- One of two folding blades on a drone's rotor that turns anticlockwise, seen from above.
- Datum: the blade's pivot, which is upright and 23 mm from the rotor's axis. The rotor measures 604 mm over its tips.
- The pivot turns in a brass bush, 12 mm outside and 9 mm long, which belongs in the blade.
- The hub's two plates leave 9 mm of height for the blade's root, washers deducted.
- The blade must fold 90 degrees either way. Folded, it passes posts of the hub that come within 13.7 mm of its centre line, from 6 to 12 mm out from the pivot.
- Lift: 20 N in the hover at 3,400 rpm, 55 N at most. The pull at 6,000 rpm is about 2,150 N.
- -10 to 45 °C, rain and crop spray.
- 600 a year, closely alike in shape and mass.

A twisted section that must repeat 600 times a year calls for a mould. The blade is injection moulded in PA6-GF30, whose glass fibre gives it the strength and stiffness that plain nylon lacks.

The root is a round eye, 22 mm across and 9 mm high, moulded round the brass bush. The two walls beside the bush measure 10 x 9 = 90 mm² together, so 2,150 N gives 24 MPa on average. The stress peaks higher at the bush, so an overspeed test has to prove it.

From 6 to 12 mm out the root reaches at most 10.5 mm to each side, which clears the posts by about 3 mm when folded. Beyond them the chord grows to 47.5 mm. The pitch falls from 23 degrees near the root to 8 at the tip, because the outer parts move faster. The thickness falls from 8.2 to 1.3 mm.

Two 2 mm slots core the thick root from below, against sink marks. The eye has 1 degree of draft.

CAD program (CadQuery, mm):

```python
"""Propeller blade CCW."""

import math
import cadquery as cq

EYE_R = 11
ROOT_T = 9
BLADE_ROWS = [(5, 9.5, -9.5, 0, 0, 8.2), (12, 10.5, -10.5, 0.4, 2, 8.2), (19, 13, -15.5, 2.4, 10, 6.6), (28, 16, -24, 5, 17, 5.6), (40, 17, -29, 5.6, 21.5, 5.2),
              (58, 17.5, -30, 5.4, 23, 4.6), (85, 17.5, -29, 5, 21, 4.3), (120, 17, -27, 4.5, 18, 4), (160, 16, -23.5, 3.8, 15, 3.5), (200, 14.5, -19, 2.8, 13, 2.9),
              (235, 12.5, -15, 1.8, 11, 2.4), (260, 11, -12, 1, 9, 2), (272, 9, -10, 0.6, 8, 1.7), (279, 4, -5, 0, 8, 1.3)]
BLADE_EDGE, CAMBER, EYE_DRAFT, EYE_BUSH_D = 0.8, 0.03, 1, 12  # the eye is moulded round a brass bush
CORE_SLOTS, CORE_W, CORE_TOP = [(7.5, 24, 3.8), (7.5, 22, -3.6)], 2, 1.4  # from, to, across: they core the root from below, along its pull


def aerofoil(row, hand, side):
    """Points of one section from the leading to the trailing edge: side 1 the back, -1 the face, 0 the camber line."""
    x, lead, trail, height, pitch, thick = row
    chord, points = lead - trail, []
    for k in range(11):
        u = (1 - math.cos(k * math.pi / 10)) / 2
        form = 2.6 * math.sqrt(u) * (1 - u) if x > BLADE_ROWS[1][0] else 2 * math.sqrt(u * (1 - u))
        arch = CAMBER * chord * 4 * u * (1 - u) * min(pitch / 7, 1)
        points.append(cq.Vector(x, hand * (lead - u * chord), height - u * chord * math.tan(math.radians(pitch)) + arch + side * (BLADE_EDGE + (thick - BLADE_EDGE) * form) / 2))
    return points


def root_cores(hand):
    cores = cq.Workplane("XY", origin=(0, 0, CORE_TOP))
    for start, end, y in CORE_SLOTS:
        cores = cores.moveTo((start + end) / 2, hand * y).slot2D(end - start, CORE_W)
    return cores.extrude(-ROOT_T, taper=-EYE_DRAFT)


hand = 1

sections = []
for row in BLADE_ROWS:
    back, face = aerofoil(row, hand, 1), aerofoil(row, hand, -1)
    knots = list(range(len(back)))
    sections.append(cq.Wire.assembleEdges([
        cq.Edge.makeSpline(back, parameters=knots),
        cq.Edge.makeLine(back[-1], face[-1]),
        cq.Edge.makeSpline(face[::-1], parameters=knots),
        cq.Edge.makeLine(face[0], back[0]),
    ]))
blade = cq.Workplane(obj=cq.Solid.makeLoft(sections))

eye = cq.Workplane("XY").circle(EYE_R).extrude(ROOT_T / 2, taper=EYE_DRAFT).mirror("XY", union=True)
bush = cq.Workplane("XY").circle(EYE_BUSH_D / 2).extrude(2 * ROOT_T, both=True)

result = blade.union(eye).cut(bush).cut(root_cores(hand))
```
